A heated roller bonds the backing onto water-test trays 148 mm wide. This is its core. Positions are from the middle of its length.
- It runs at 180 °C and must be hot within 15 min of a cold start.
- A bought 630 W cartridge heater, 16 mm across and 130 long, turns with it at mid-length.
- A silicone cover, 1 mm thick and 158 long, is moulded on to a finished diameter of 50 mm.
- A thermistor rubs on the core itself 86.5 mm to the left, and a safety cut-out's shoe does so 90 mm to the right.
- A half shaft closes each end. Its 16 mm spigot reaches 28.5 mm in. Its flange, 47 mm across and 5 thick, takes four M4 x 16 screws on a 40 mm circle, with heads 4 mm high.
- Everything turns between plates 210 mm apart.
- Torque is 2.5 N m.
- We build 400 machines a year, with one in each.

Heat has to spread evenly from a 130 mm heater to a 148 mm tray, so I choose aluminium, which conducts well. The barrel is turned from 6061-T6, 48 mm across, and the cover brings it to 50.

It is 188 mm long. That leaves a bare band of 15 mm beside each end of the cover for the sensors. The bands are hard-anodised, since both sensors rub there. With flanges and screw heads the length comes to 206 mm, so 2 mm stays free at each plate.

One 16 mm bore runs right through, reamed for close contact with the heater. The same bore centres both spigots.

The barrel weighs 0.82 kg. Heating it by 160 K takes 0.82 x 900 x 160 = 118 kJ, or about 3 min at 630 W. Shafts, cover and losses come on top, so warm-up is to be tested.

The screws enter by 11 mm, in threads 13 mm deep. Torque loads each with 2.5 / 0.02 / 4 = 31 N.

CAD program (CadQuery, mm):

```python
"""Hot roller."""

import cadquery as cq

PITCH = {3: 0.5, 4: 0.7, 5: 0.8, 6: 1}
BARREL_D = 48
BARREL_L = 188
HEATER_D = 16
FLANGE_PCD = 40
FLANGE_SCREWS = 4


def tapped(body, face, size, depth):
    """Blind thread, drilled three pitches deeper."""
    for diameter, deep in ((size, depth), (size - PITCH[size], depth + 3 * PITCH[size])):
        body = (
            body.faces(face)
            .workplane(origin=(0, 0, 0))
            .polarArray(FLANGE_PCD / 2, 0, 360, FLANGE_SCREWS)
            .hole(diameter, deep)
        )
    return body


barrel = (
    cq.Workplane("XY")
    .cylinder(BARREL_L, BARREL_D / 2)
    .edges("%CIRCLE")
    .chamfer(0.5)
    .faces(">Z")
    .workplane(origin=(0, 0, 0))
    .hole(HEATER_D)  # reamed H7 for the cartridge heater
)
for end in (">Z", "<Z"):
    barrel = tapped(barrel, end, 4, 13)

result = barrel
```
